Between a motor's warm rear housing and its encoder board stands this support, which must place the board's optical sensor over a spinning glass disc and keep dirt off that disc. From the housing's seat: the housing has a 30 mm bore, 4 mm deep, and three M3 threads on a 68 mm circle at 35°, 145° and 270°; a 20 mm hub turns on the axis and carries the 56 mm disc at 12.5 to 13.5 mm; the board, 78 mm across, lies at 16 mm with a 3 mm hole at 180°, beside the sensor, and a 3 mm slot at 0°, both on a 64 mm circle, and its sensor may be 0.5 mm off the track. Temperatures reach 100 °C; 3,000 a year.

It has to insulate against heat and still hold its size near 100 °C, so I mould it in PPS with 40% glass. A metal part would lead the housing's heat straight to the board.

It is a cup 64 mm across and 16 mm high, with a wall that thins from 2.5 mm at the floor to 1.9 mm at the rim, which leaves some 2 mm round the disc. The board closes its top, but for a 10 mm hole on the axis. A pilot 3 mm long centres the cup in the housing, and the 25 mm hole clears the hub.

Three 8 mm posts carry the board, with holes right through, so one long screw at each clamps board and base to the housing. Screws alone would let the board shift in their clearance. Two pegs of 2.95 mm locate it instead: one in the hole beside the sensor, the other in the slot, which lets board and base expand differently.

The model, in FreeCAD:

```python
"""Encoder base. Closes the disc's room, keeps the housing's heat from the board, and locates it by two pegs."""

import FreeCAD as App
import Part
from FreeCAD import Vector
from math import cos, radians, sin, tan

LEAD_IN = 0.5
CLEAR = {3: 3.4, 4: 4.5, 5: 5.5, 6: 6.6}
BOSS_BORE = 30
BASE_D = 64
BASE_H = 16
BASE_WALL = 2.5
BASE_PILOT = 3
BASE_BORE = 25
POST_D = 8
POST_CIRCLE = 68
POST_ANGLES = (35, 145, 270)
PEG, PEG_PLAY, PEG_BOSS, PEG_H, PEG_ANGLES = 3, 0.05, 4.4, 2.5, (180, 0)    # they locate the board: a hole beside the sensor, a slot opposite
PEG_CIRCLE = 64


def polar(circle, angles, z=0):
    """Places at the given angles on a circle of that diameter."""
    return [Vector(circle / 2 * cos(radians(a)), circle / 2 * sin(radians(a)), z) for a in angles]


lean, r = BASE_H * tan(radians(1)), BASE_D / 2
pilot_r = BOSS_BORE / 2 - 0.05
floor_r = r - BASE_WALL + lean

# half the section, as (radius, z)
corners = [(BASE_BORE / 2, -BASE_PILOT), (pilot_r - LEAD_IN, -BASE_PILOT), (pilot_r, -BASE_PILOT + LEAD_IN), (pilot_r, 0),
           (r + lean, 0), (r, BASE_H), (r - BASE_WALL + 2 * lean, BASE_H), (floor_r, BASE_WALL), (BASE_BORE / 2 + lean / 2, BASE_WALL)]
section = Part.Face(Part.makePolygon([Vector(x, 0, z) for x, z in corners + corners[:1]]))
base = section.revolve(Vector(0, 0, 0), Vector(0, 0, 1), 360)
base = base.makeFillet(1, [e for e in base.Edges if isinstance(e.Curve, Part.Circle) and abs(e.Curve.Radius - floor_r) < 1e-4])

posts = [Part.makeCone(POST_D / 2, POST_D / 2 - lean, BASE_H, p) for p in polar(POST_CIRCLE, POST_ANGLES)]
bosses = [Part.makeCone(PEG_BOSS / 2, PEG_BOSS / 2 - lean, BASE_H, p) for p in polar(PEG_CIRCLE, PEG_ANGLES)]
pegs = [Part.makeCylinder((PEG - PEG_PLAY) / 2, PEG_H, p) for p in polar(PEG_CIRCLE, PEG_ANGLES, BASE_H)]
base = base.multiFuse(posts + bosses + pegs).removeSplitter()
base = base.makeChamfer(LEAD_IN, [e for e in base.Edges if e.CenterOfMass.z > BASE_H + PEG_H - 0.01])

hole_r = CLEAR[3] / 2
for p in polar(POST_CIRCLE, POST_ANGLES):
    base = base.cut(Part.makeCone(hole_r, hole_r + BASE_H * tan(radians(0.6)), BASE_H, p))

result = base
Part.show(result)
```
